- Keeps two ball bearings apart inside the hub of a robot's forearm, so that the joint can be clamped tight without loading the balls.
- The bearings are 8 x 14 x 4 mm, one in each face of a hub 19 mm wide. Their inner rings measure about 9.95 mm over the outside and stand still; the outer rings turn with the hub.
- Between the bearings the hub has a 12 mm bore.
- Once both bearings are in, nobody can reach the part. An 8 mm shaft with a 0.5 mm end chamfer is then pushed through blind.
- Clamping force along the axis: up to 1.7 kN.
- Dry indoor use; 1,500 a year.

Two 4 mm bearings in a 19 mm hub leave 11 mm, which is the length. The ends may touch only the inner rings, so their outer edges are chamfered 0.9 mm and the end faces stop at 9.7 mm.

The body itself is wider, 11.5 mm. A straight 9.7 mm tube could drop 1.15 mm in the 12 mm hub before the shaft arrives, and the shaft's end would catch on it. This one drops 0.25 mm at most, and the shaft's chamfer lifts it. The bore is 8.1 mm with a 0.3 mm lead-in.

Turned from stainless 303, each end face has about 14.5 mm², so 1.7 kN gives 117 MPa, half the yield stress.

The part in CadQuery (millimetres):

```python
"""Elbow sleeve. It carries the elbow screws' squeeze from ring to ring, past the balls, and lies shut in the forearm's hub."""

import cadquery as cq

LEAD = 0.3  # lead-in chamfer
ELBOW_BEARING = (8, 14, 4)
FORE_W = 9.5
ELBOW_SLEEVE = 11.5
ELBOW_GAP = 2 * (FORE_W - ELBOW_BEARING[2])

bore, r = ELBOW_BEARING[0] / 2 + 0.05, ELBOW_SLEEVE / 2
sleeve = (
    cq.Workplane("XY")
    .circle(r)
    .circle(bore)
    .extrude(ELBOW_GAP)
    .edges("%CIRCLE")
    .edges(cq.selectors.RadiusNthSelector(0))
    .chamfer(LEAD)
    .edges("%CIRCLE")
    .edges(cq.selectors.RadiusNthSelector(-1))
    .chamfer(0.9)
)

result = sleeve
```
